- Cools the output rectifier of a fanless 5 V supply: 2.8 W, with the tab at most 45 K above the air in the case. That air rises along the upright circuit board.
- Datum: the point on the board's face level with the tab screw, in the plane of the rectifier's tab. X runs away from the rectifier, Y up, Z off the board.
- Rectifier: TO-220, its tab 10 mm wide from Z 4 to 19. An M3 screw at Z 16.05 reaches 6.2 mm past the tab's plane.
- Board: two knurled 2 mm pins at X 2.25, Y ±10, pressed 5 mm deep into the part, carry it.
- The tab is live with the output. A mains-side heat sink ends at Y -29; stay 6 mm from it.
- Room: X to 14, Y up to 22.7, Z to 27.5.
- 200,000 a year; cabinet at 50 °C.

With no fan, surface does the cooling. Five fins 7 mm long bring the section's outline to about 127 mm. With the ends, 44 mm of length gives 59 cm², but 5 cm² of that is the lowest fin's flat side, which lies on the board, and the rectifier's tab covers another 1.5 cm². At roughly 12 W/m²K the other 52.5 cm² make 15.9 K/W, so 2.8 W raises the sink 44.4 K. Paste under the tab, at about 0.5 K/W, adds 1.4 K, which puts the tab at nearly 46 K: as drawn, the part misses its 45 K. The fins must grow to 9 mm, for which there is room. That puts 61 cm² in the air and the tab at about 40 K. The mains-side heat sink is sawn from the same profile, but the case leaves it no room for such fins, so this part needs a die of its own. The 12 W/m²K is a rough figure: measure the tab on a milled sample with the longer fins before the die is cut. A plain 4.5 mm plate of the same length would have 25.7 cm² in the air and run about 91 K hot.

The fins run upright with the air, and their section is constant, so the part is sawn from an extruded 6063 profile. At 200,000 a year that is 8.8 km of profile, which pays for the die. Black anodising helps it radiate.

The 4.5 mm base gives the M3 thread 1.5 diameters and leaves almost 1.3 mm of metal on each side of the pin holes. The tapped hole lies midway between two fins, so the screw's end comes out in open air.

The lower end stops 7 mm from the mains-side sink.

The part in FreeCAD (millimetres):

```python
"""Rectifier sink."""

import FreeCAD as App
import Part
from FreeCAD import Vector

SINK_LS = (25, 44)
SINK_H, SINK_BASE, FINS, FIN_T, FIN_L = 26, 4.5, 5, 1.6, 7
SINK_PIN_D = 2
SINK_PIN_DEEP = 5
SINK_PIN_SPAN = 20
SINK_PIN_GRIP = 0.05
TAB_Z = 16.05
TAB_SCREW = 3

SINK_PIN_AT = [Vector(SINK_BASE / 2, s * SINK_PIN_SPAN / 2, 0) for s in (-1, 1)]

length = SINK_LS[1]

base = Part.makeBox(SINK_BASE, length, SINK_H, Vector(0, -length / 2, 0))
pitch = (SINK_H - FIN_T) / (FINS - 1)
fins = [
    Part.makeBox(FIN_L, length, FIN_T, Vector(SINK_BASE, -length / 2, i * pitch))
    for i in range(FINS)
]
sink = base.multiFuse(fins).removeSplitter()

# Only the edges along the sink have its full length
sink = sink.makeFillet(0.5, [e for e in sink.Edges if abs(e.Length - length) < 1e-4])

screw_hole = Part.makeCylinder(TAB_SCREW / 2, SINK_BASE + 2, Vector(-1, 0, TAB_Z), Vector(1, 0, 0))
pin_holes = [
    Part.makeCylinder((SINK_PIN_D - SINK_PIN_GRIP) / 2, SINK_PIN_DEEP, p)
    for p in SINK_PIN_AT
]
for hole in [screw_hole] + pin_holes:
    sink = sink.cut(hole)

result = sink
Part.show(result)
```
